- Magnetises a trip solenoid and carries the full load current in series.
- Datum: the solenoid's axis as y, starting at the first weld face. z is up, x sideways, all in mm.
- Bobbin inside the coil: 7.2 diameter.
- First weld face: at y = 0, facing +y, x = ±6, z = -12.5 to -5.2.
- Second weld face: at y = 13.3, facing -y, x = ±6, flat from z = -8.1 to -5.5.
- Yoke above: underside at z = 6.7. Case walls at x = ±7.5.
- Duty: 50 A continuous, at most 1.2 W at 20 °C.
- Magnetic need: at least 1,600 ampere-turns at 500 A.
- -25 to +60 °C ambient.
- 1,000,000 a year.

Turns and heat compete for 13.3 mm of length. With 2.5 turns the coil gives only 1,250 ampere-turns at 500 A. With 4.5 turns the wire could be no thicker than 2.4 mm and would lose about 1.5 W.

I choose 3.5 turns of 2.65 mm copper wire: 1,750 ampere-turns. The wire is about 133 mm long with its legs, so the loss is 50² × 0.0175 × 0.133/5.52 = 1.05 W.

The half turn puts the two legs on opposite sides, at x = ±5.1, both pointing down. Each lies against its weld face, because the winding's 10.65 mm advance plus one wire thickness equals 13.3 mm. The legs are 10 mm long.

The mean radius of 5.1 mm leaves 0.175 mm round the bobbin and 0.275 mm under the yoke. A pitch of 3.043 mm keeps the turns 0.4 mm apart. The legs set the wire's thickness: each runs straight on while the next turn curves in beside it, and there the gap is only 0.2 mm. The wire is bare, so a touch could short a turn and leave as little as 1,250 ampere-turns. Wire of 2.8 mm at a pitch of 3 mm would fill the same 13.3 mm and lose only 0.94 W, but it would leave just 0.03 mm or so beside the legs.

CAD program (FreeCAD, mm):

```python
"""Trip coil.

The winding's axis is z here, and y in the brief. z = 0 is the middle of the first leg's
wire, 1.325 mm from the first weld face. The legs point to -y, which is down in the brief,
and x is reversed.
"""

import FreeCAD as App
import Part
from FreeCAD import Vector

COIL = (2.65, 5.1, 3.043, 1260, 10, 10)  # 3.5 turns of 5.5 mm2, 0.2 clear beside the legs


def wound_wire(wire, radius, pitch, wound, first_leg, last_leg):
    """Right-handed winding about z with two tangent legs."""
    circle = Part.makeCircle(wire / 2, Vector(radius, 0, 0), Vector(0, -1, 0))
    section = Part.Face(Part.Wire(circle))

    def along_winding(shape, angle):
        place = App.Placement(
            Vector(0, 0, pitch * angle / 360),
            App.Rotation(Vector(0, 0, 1), angle),
        )
        return shape.transformed(place.toMatrix())

    winding = section.extrude(Vector(0, -first_leg, 0))
    pieces = []
    for start in range(0, wound, 180):
        half_turn = Part.makeHelix(pitch, pitch * min(180, wound - start) / 360, radius)
        swept = Part.Wire(half_turn.Edges).makePipeShell([section.OuterWire], True, True)
        pieces.append(along_winding(swept, start))
    pieces.append(along_winding(section.extrude(Vector(0, last_leg, 0)), wound))
    return winding.multiFuse(pieces).removeSplitter()


result = wound_wire(*COIL)
Part.show(result)
```
